Design the right half of the body of a 9.3 kg survey aircraft that lands on its belly on wet grass, 200 a year; x counts out from the centre plane, y aft from the wing's leading edge, z up from the belly. It meets the left half at x = 0, a 58 mm motor duct at y = -270, z = 87, a tail fitting at y = 833, and a wing root of 292 mm chord at x = 91, chord plane at z = 112, where tubes of 14 and 12 mm pass at y = 85 and 170, z = 122. Inside go trays at z = 20, 60 and 100 and a 2.7 kg battery, 92 × 180 × 72 mm, whose rear end is at y = 55 or up to 30 mm further forward, all reached from above, and a motor controller whose 78 × 38 mm heat sink must face the open air at y = -13, z = 73, in a frame of 96 × 47 mm. The motor duct ends in a 60 mm square foot at y = -227 to -219. Plywood side frames stand at x = 66 to 69 from y = 45 to 258, a camera looks down through a 50 mm port at y = 218, and the wing's wires pass the root at y = 127, z = 122. An aerial plate sits in the back at y = 22 to 69 and a safety switch at y = 438, and cooling air leaves under the body at y = 535 to 585. A 0.4 mm PVC skin covers the belly, with its underside at z = 0.

A body that takes belly landings and must stay light suits moulded foam, and 200 a year carries the moulds. The half draws sideways off its core, so belly and back lean 1.5 degrees away from the centre seam. The bays narrow outward by 1 degree a side, as walls without draft would drag on the core over up to 84 mm of the draw. A 5 mm former between two bays so grows to about 8 mm at the flank. The battery's stop and the foam round the two wells in the back stand in the bays, and thicken outward by the same angle. The 4 mm blind hole in the back lies across the draw, so it is drilled after moulding.

The skin is 4 mm, with 5 mm at the belly where it lands. At the very nose it thins to 2.6 mm round the motor duct, which is glued in and backs it. Formers and ledges left between the moulded bays stiffen it, and grooves in them take the edges of the trays. A fillet runs from the flank out to the wing root at x = 91, bored for both tubes.

Three openings in the back give access to the battery, the boards and the rear tray. A foam stop ahead of y = -155 limits the battery's forward place: 55 - 180 - 30. Its face leans with the draft, so it starts 1 mm further forward at the seam and just clears the front corners of the battery's tray.

The controller gets a window of 82 × 44 mm through the flank, so its fins stand in the air. A shallow recess of 96.2 × 47.2 mm round the window seats the frame with 0.1 mm of glue on each side.

The model, in build123d:

```python
"""Right shell. It is drawn as a left half and mirrored at the end, so it lies at negative x."""

import math
from functools import cache
from build123d import *

PVC = 0.4  # belly skin
FUSELAGE = [(-270, 32, 55, 119, 2), (-260, 41, 45, 126, 2.1), (-245, 51, 34, 133, 2.3), (-206, 67, 15, 144, 2.9),
            (-150, 80, 4, 152, 3.4), (-80, 87, PVC, 157, 3.6), (0, 88, PVC, 159, 3.6), (150, 88, PVC, 159, 3.6),
            (300, 85, PVC, 157, 3.6), (460, 74, 6, 149, 3.6), (620, 58, 29, 137, 3.5), (760, 41, 60, 125, 3.4),
            (833, 32, 78, 118, 3.2)]
NOSE_Y, TAIL_JOINT_Y = FUSELAGE[0][0], FUSELAGE[-1][0]
THRUST_Z = 87
DRAFT = 1.5
BAY_DRAFT = 1  # the bays narrow outward, so that the half leaves its core
WING = [(114, 0, 292, 38, 0), (560, 0, 292, 38, 0), (660, 1, 292, 38, 0), (760, 6, 288, 36, 0), (850, 15, 275, 33, 0),
        (920, 26, 263, 29, 0), (980, 42, 255, 25, 1), (1025, 65, 250, 20, 3), (1055, 94, 247, 15, 5),
        (1072, 126, 246, 11, 6), (1080, 170, 245, 6, 6)]
WING_Z = 112
CAMBER = 0.04  # NACA four-digit section
TRAILING_EDGE = 3.2
ROOT_RIB = (91, 111)
ROOT_FILLET = [(56, -8, 328, 53, 0), (72, -4, 307, 44, 0), (82, -2, 297, 40, 0), (ROOT_RIB[0], *WING[0][1:])]
GLUE = 0.1  # bond line
HULL = 4
KEEL = 5
ROOM = [(-216, 44, 34, 112, 2.8), (-150, 64, 17, 120, 3.4), (-80, 68, 13, 127, 3.8), (0, 68, 13, 132, 4), (300, 68, 13, 132, 4),
        (460, 60, 19, 127, 3.8), (520, 54, 26, 119, 3.8), (620, 45, 41, 118, 3.6), (760, 30, 71, 113, 3.4), (806, 25, 81, 112, 3.4)]
BAYS = [((-251, -236), (-5, 160)), ((-212, -142), (-5, 110)), ((-137, -66), (26, 112)), ((-126, -46), (-5, 15)), ((-41, 40), (-5, 15)), ((-72, 40), (26, 45)),
        ((-10, 40), (104, 130)), ((-2, 73), (137, 153)), ((54, 162), (-5, 15)), ((54, 175), (35, 107)), ((182, 251), (-5, 127)),
        ((263, 412), (-5, 56), (67, 133)), ((373, 412), (120, 160)), ((417, 495), (-5, 160)), ((500, 632), (-5, 93)), ((637, 715), (-5, 160)), ((720, 798), (-5, 160))]
PLY = 3
FRAME_X, FRAME_Y, FRAME_Z = (66, 69), (45, 258), (28, 133)  # side frames
BULKHEAD_Y = 55
BATTERY = (92, 180, 72)  # 6S 25 Ah pack
TRIM, SPACER_W, BATTERY_STOP = 30, 72, (14, 36)  # the stop's length and top
STOP_Y = BULKHEAD_Y - BATTERY[1] - TRIM
BATTERY_TRAY, BATTERY_TRAY_Z = [(54, STOP_Y), (62, -80), (62, 166)], (20, 22)
CAMERA_Y = 218
CAMERA_PORT = 50
AVIONICS_TRAY, AVIONICS_Z = [(73, 262), (68, 412)], 60
RECEIVER_TRAY = [(57, 520), (50, 600)]
RECEIVER_Z = 100
FRONT_SEAT_Z, MIDDLE_SEAT_Z, REAR_SEAT_Z = 117, 140, 126
FRONT_COVER_Y = (-211, -14)
FRONT_OPENING = [(36, ROOM[0][0]), (48, -205), (56, -150), (64, -90), (64, FRONT_COVER_Y[1])]
MIDDLE_COVER = [(42, 78), (71, 90), (73, 150), (70, 219), (59, 295), (48, 368)]
MIDDLE_OPENING = [(62, 96), (62, 219), (50, 295), (41, 352)]
REAR_COVER = [(44, 503), (33, 626)]
REAR_OPENING = [(34, 513), (27, 610)]
MAGNET = (8, 3)
MAGNETS = [(side * x, y, z) for x, y, z in ((59, -172, FRONT_SEAT_Z), (6, 360, MIDDLE_SEAT_Z)) for side in (1, -1)]
CATCH_Z = 159.5
CATCHES = [Pos(0, FRONT_COVER_Y[1], CATCH_Z), Pos(0, MIDDLE_COVER[0][1], CATCH_Z) * Rot(0, 0, 180)]
ANTENNA_PLATE = (38, (22, 69), (157, 159))
ANTENNA_Y = 59
DECK_HOLE, DECK_HOLE_D, DECK_HOLE_Z = (19, 7), 4, (156.5, 160)  # blind, one each side, ahead of the antenna
WELL_D, SWITCH_WELL, TAIL_WELL = 24, (438, 142), (734, 121.5)  # round wells in the back: y, floor
SWITCH_D = 8
VENT, VENT_YS = (44, 12), (535, 560, 585)  # outlets for the cooling air under the rear fuselage
BELLY_TOP = 14
ESC_FRAME, ESC_SINK, ESC_Y, ESC_Z, ESC_FACE = (96, 47), (78, 38), -13, 73, 89
SPAR_Z = 10
MAIN_Y = 85
MAIN_D = 14
REAR_Y = 170
REAR_D = 12
SPARS = [(MAIN_Y, MAIN_D), (REAR_Y, REAR_D)]
CHANNEL_Y = 127
LATCH_Y = 90
LATCH_W = 17
LATCH_Z = 31.2
SPIGOT = (34, 22)
SPIGOT_Z = 98
TAIL_SCREW_Y = 826
TAIL_TOP = 120.5
CUP_D = 58
CUP_FOOT, CUP_CORNER = (60, 8), 6
FIREWALL = 3
MOTOR_BASE_Y = ROOM[0][0] - FIREWALL
CUT, KEEP = Mode.SUBTRACT, Mode.INTERSECT


def about(middle, size):
    return middle - size / 2, middle + size / 2


def wider(span, by):
    return span[0] - by, span[1] + by


def block(x, y, z, mode=Mode.ADD, r=0, along="z", draft=0):
    """A pad or pocket. Each size is (from, to) or a centred width; it is extruded along one axis, with corners of radius r."""
    x, y, z = (v if isinstance(v, tuple) else about(0, v) for v in (x, y, z))
    plane, u, v, w = {"x": (Plane.YZ, y, z, x), "y": (Plane.ZX, z, x, y), "z": (Plane.XY, x, y, z)}[along]
    with BuildSketch(plane.offset(w[0])) as outline:
        with Locations((sum(u) / 2, sum(v) / 2)):
            size = abs(u[1] - u[0]), abs(v[1] - v[0])
            RectangleRounded(*size, r) if r else Rectangle(*size)
    extrude(outline.sketch, w[1] - w[0], taper=draft, mode=mode)


def prism(corners, span, plane=Plane.XY, mode=Mode.ADD, r=0, draft=0):
    """A polygon with corners of radius r, extruded over span along the plane's normal."""
    with BuildSketch(plane.offset(span[0])) as outline:
        Polygon(*corners, align=None)
        if r:
            fillet(outline.vertices(), r)
    way = plane.z_dir * math.copysign(1, span[1] - span[0])
    extrude(outline.sketch, abs(span[1] - span[0]), dir=way, taper=draft, mode=mode)


def rounds(places, d, span, mode=Mode.ADD, along="z"):
    """Round bosses or holes. Places are (x, y) along z, (y, z) along x and (x, z) along y."""
    plane, way = {"x": (Plane.YZ, 1), "y": (Plane.XZ, -1), "z": (Plane.XY, 1)}[along]
    with BuildSketch(plane.offset(way * span[0])) as circles:
        with Locations(*places):
            Circle(d / 2)
    extrude(circles.sketch, way * (span[1] - span[0]), mode=mode)


def symmetric(half):
    return [*half, *[(-x, y) for x, y in reversed(half)]]


def faired(rows, count):
    """Rows at even steps, on curves that pass through the given ones and never overshoot them."""
    steps = [math.hypot(b[0] - a[0], max(abs(v - u) for u, v in zip(a[1:3], b[1:3]))) ** 0.7 for a, b in zip(rows, rows[1:])]
    rates = [[(v - u) / h for u, v in zip(a, b)] for a, b, h in zip(rows, rows[1:], steps)]
    slopes = [rates[0], *([2 * p * q / (p + q) if p * q > 0 else 0 for p, q in zip(a, b)] for a, b in zip(rates, rates[1:])), rates[-1]]
    out = []
    for i in range(count - 1):
        s, k = i * sum(steps) / (count - 1), 0
        while s > steps[k]:
            s, k = s - steps[k], k + 1
        t, h = s / steps[k], steps[k]
        out.append([(1 + 2 * t) * (1 - t) ** 2 * a + t * (1 - t) ** 2 * h * p + t * t * (3 - 2 * t) * b + t * t * (t - 1) * h * q
                    for a, b, p, q in zip(rows[k], rows[k + 1], slopes[k], slopes[k + 1])])
    return [*out, rows[-1]]


def pod_section(y, half, belly, back, fullness, whole=False):
    """A section of the fuselage, or its left half. Belly and back lean away from the centre seam by the draft."""
    middle, high, lean = (belly + back) / 2, (back - belly) / 2, math.tan(math.radians(DRAFT))
    points = []
    for k in range(13):
        across, up = math.sin(k * math.pi / 12), -math.cos(k * math.pi / 12)
        reach = (abs(across) ** fullness + abs(up) ** fullness) ** (-1 / fullness)
        x = round(half * reach * across, 6)
        points.append(Vector(x, y, middle + (high - lean * x) * reach * up))
    pace = half * math.pi / 12
    flank = Edge.make_spline(points, [Vector(pace, 0, pace * lean), Vector(-pace, 0, pace * lean)], parameters=list(range(13)), scale=False)
    return Face(Wire([flank, flank.mirror(Plane.YZ) if whole else Edge.make_line(points[-1], points[0])]))


def pod(rows, count, whole=False):
    with BuildPart() as body:
        loft([pod_section(*row, whole) for row in faired(rows, count)])
    return body.part


@cache
def whole_pod():
    return pod(FUSELAGE, 32, whole=True)


@cache
def inner_pod(whole):
    return pod([(y, half - HULL, belly + KEEL, back - HULL, n) for y, half, belly, back, n in FUSELAGE], 32, whole)


def ordinate(s, chord, thickness, camber, side, edge=TRAILING_EDGE):
    """Height of an aerofoil's upper (1) or lower (-1) face at the share s of its chord."""
    mean = camber * chord * (s * (0.8 - s) / 0.16 if s < 0.4 else (1 - s) * (s + 0.2) / 0.36)
    half = 5 * thickness * (0.2969 * math.sqrt(s) - 0.126 * s - 0.3516 * s ** 2 + 0.2843 * s ** 3 - 0.1036 * s ** 4)
    return mean + side * (half + edge * s / 2)


def aerofoil(x, lead, trail, thickness, rise, camber=0.0, edge=TRAILING_EDGE):
    chord = trail - lead
    shares = [(1 - math.cos(k * math.pi / 20), -1 if k > 0 else 1) for k in range(-10, 11)]
    points = [Vector(x, lead + s * chord, rise + ordinate(s, chord, thickness, camber, side, edge)) for s, side in shares]
    return Face(Wire([Edge.make_spline(points, parameters=list(range(21))), Edge.make_line(points[-1], points[0])]))


@cache
def fuselage_skin():
    """The left half, with the fillet that carries the wing root."""
    with BuildPart() as half:
        add(whole_pod())
        split(bisect_by=Plane.YZ)
        loft([aerofoil(*row, CAMBER).translate((0, 0, WING_Z)) for row in ROOT_FILLET])
    return half.part


def at_station(rows, y):
    """The row of a lofted body at y."""
    fine = faired(rows, 120)
    a, b = next((a, b) for a, b in zip(fine, fine[1:]) if b[0] >= y)
    return [u + (v - u) * (y - a[0]) / (b[0] - a[0]) for u, v in zip(a, b)]


def front_cover_zone(gap=0.0, mode=Mode.ADD):
    front, rear = wider(FRONT_COVER_Y, -gap)
    prism([(front, FRONT_SEAT_Z), (rear, FRONT_SEAT_Z), (rear, FRONT_SEAT_Z + 50), (front - 50, FRONT_SEAT_Z + 50)], (-100, 100), Plane.YZ, mode)


def top_cover_zone(half, seat, gap=0.0, mode=Mode.ADD):
    with BuildSketch(Plane.XY.offset(seat)) as outline:
        Polygon(*symmetric(half), align=None)
        fillet(outline.vertices(), 22)
        if gap:
            offset(amount=-gap)
    extrude(outline.sketch, 30, mode=mode)


def catch_pocket(place, y, deep, wide, mode):
    """A pocket along a cover catch, whose y counts from the seam toward the strike."""
    ends = sorted((place * Pos(0, v, 0)).position.Y for v in y)
    block(wide + 2 * GLUE, tuple(ends), (CATCH_Z - deep, CATCH_Z + 5), mode)


@cache
def fuselage_hollow():
    """All that the core forms in either shell: bays, openings, seats and grooves."""
    with BuildPart() as bays:
        for y, *spans in BAYS:
            for z in spans:
                block((-5, 100), y, z, r=3, along="x", draft=BAY_DRAFT)
        for y, floor in (SWITCH_WELL, TAIL_WELL):
            block((-5, 100), about(y, WELL_D + 2 * HULL), (floor - HULL, 170), CUT, along="x", draft=-BAY_DRAFT)
        add(inner_pod(False).translate((-0.1, 0, 0)), mode=KEEP)
    with BuildPart() as hollow:
        block(2 * FRAME_X[1], wider(FRAME_Y, GLUE), wider(FRAME_Z, GLUE), r=3, along="x")
        block(104, (STOP_Y + 20, BATTERY_TRAY[-1][1] - 3), (12, BATTERY_TRAY_Z[1]))
        block(SPACER_W + 6, (STOP_Y + 5, STOP_Y + TRIM), (15, BATTERY_TRAY_Z[1]))
        block(144, (-128, FRAME_Y[0] + 5), about(ESC_Z, 30), r=5, along="x")
        for half, z in ((BATTERY_TRAY, (BATTERY_TRAY_Z[0], FRAME_Z[0])), (AVIONICS_TRAY, (AVIONICS_Z, AVIONICS_Z + PLY)), (RECEIVER_TRAY, (RECEIVER_Z, RECEIVER_Z + PLY))):
            prism(symmetric(half), (z[0], z[1] + 2 * GLUE))
        front_cover_zone()
        top_cover_zone(MIDDLE_COVER, MIDDLE_SEAT_Z)
        top_cover_zone(REAR_COVER, REAR_SEAT_Z)
        prism(symmetric(FRONT_OPENING), (ESC_Z + 10, FRONT_SEAT_Z + 8))
        prism(symmetric(MIDDLE_OPENING), (MIDDLE_SEAT_Z - 35, MIDDLE_SEAT_Z + 1), r=8)
        prism(symmetric(REAR_OPENING), (RECEIVER_Z, REAR_SEAT_Z + 1), r=8)
        for x, y, z in MAGNETS[::2]:
            block(2 * x + MAGNET[0] + 2 * GLUE, about(y, MAGNET[0] + 2 * GLUE), (z - MAGNET[1], z + 1), r=MAGNET[0] / 2 - 0.5)
        for place in CATCHES:
            catch_pocket(place, (-1, 8), 12, 26, Mode.ADD)
        wide, long, (floor, top) = ANTENNA_PLATE
        block(wide + 2 * GLUE, (long[0] - GLUE, long[1] + 2), (floor, top + 5), r=3)
        block(16, about(ANTENNA_Y, 13), (120, top), r=3)
        rounds([(0, THRUST_Z)], CUP_D + 2 * GLUE, (NOSE_Y - 5, ROOM[0][0] + 1), along="y")
        square, deep = CUP_FOOT
        block(square + 2 * GLUE, (MOTOR_BASE_Y - deep - GLUE, ROOM[0][0] + 1), about(THRUST_Z, square + 2 * GLUE), r=CUP_CORNER, along="y")
        rounds([(0, CAMERA_Y)], CAMERA_PORT, (-2, BELLY_TOP))
        for y in VENT_YS:
            block(VENT[0], about(y, VENT[1]), about(round(at_station(FUSELAGE, y)[2]), 4 * KEEL), r=5)
        for y, floor in (SWITCH_WELL, TAIL_WELL):
            rounds([(0, y)], WELL_D, (floor, floor + 12))
        rounds([(0, SWITCH_WELL[0])], SWITCH_D + 6, about(SWITCH_WELL[1], 3 * HULL))
        block(SPIGOT[0] + 4.6, (ROOM[-1][0] - 4, TAIL_JOINT_Y + 5), about(SPIGOT_Z, SPIGOT[1] + 4.6), r=5, along="y")
        block(12.2, (TAIL_SCREW_Y - 6.1, TAIL_JOINT_Y + 9), (SPIGOT_Z, TAIL_TOP), r=5)
        block(30.2, (TAIL_SCREW_Y - 14.1, TAIL_JOINT_Y + 20), (TAIL_TOP - 4, TAIL_TOP + 8), r=12)
        through = (FRAME_X[0], ROOT_RIB[0] + 6)
        for y, d in SPARS:
            rounds([(y, WING_Z + SPAR_Z)], d + 2 * GLUE, through, along="x")
        block(through, about(CHANNEL_Y, 42), about(WING_Z + SPAR_Z - 1, 18), r=4, along="x")
        add(pod(ROOM, 24).translate((-0.1, 0, 0)))
        add(bays.part)
        lean = (BATTERY_TRAY[0][0] + 5) * math.tan(math.radians(BAY_DRAFT))  # keeps the stop's face clear of the tray's front corners
        block((-5, 100), (STOP_Y - BATTERY_STOP[0], STOP_Y - GLUE - lean), (-10, BATTERY_STOP[1]), CUT, along="x", draft=-BAY_DRAFT)
    return hollow.part


def flank_pocket(right, mode):
    """The cruise controller's window on the right; one more bay on the left."""
    if right:
        block((60, ROOT_RIB[0] + 6), about(ESC_Y, ESC_SINK[0] + 4), about(ESC_Z, ESC_SINK[1] + 6), mode, r=2, along="x")
    else:
        block((60, 81), about(ESC_Y, ESC_FRAME[0]), about(ESC_Z, ESC_FRAME[1]), mode, r=3, along="x")


def controller_recess():
    block((ESC_FACE - 4, 100), about(ESC_Y, ESC_FRAME[0] + 2 * GLUE), about(ESC_Z, ESC_FRAME[1] + 2 * GLUE), CUT, r=2, along="x")


def shell_outside():
    with BuildPart() as outside:
        add(fuselage_skin())
        block((ROOT_RIB[0] - 7, ROOT_RIB[1]), about(LATCH_Y, LATCH_W + 3), (WING_Z + LATCH_Z - 4, WING_Z + 50), CUT, r=2)
    return outside.part


@cache
def plain_shell():
    with BuildPart() as shell:
        add(shell_outside())
        add(fuselage_hollow(), mode=CUT)
        rounds([DECK_HOLE], DECK_HOLE_D, DECK_HOLE_Z, CUT)
    return shell.part


with BuildPart() as shell:
    add(plain_shell())
    flank_pocket(True, CUT)
    controller_recess()
    mirror(about=Plane.YZ, mode=Mode.REPLACE)

result = shell.part
```
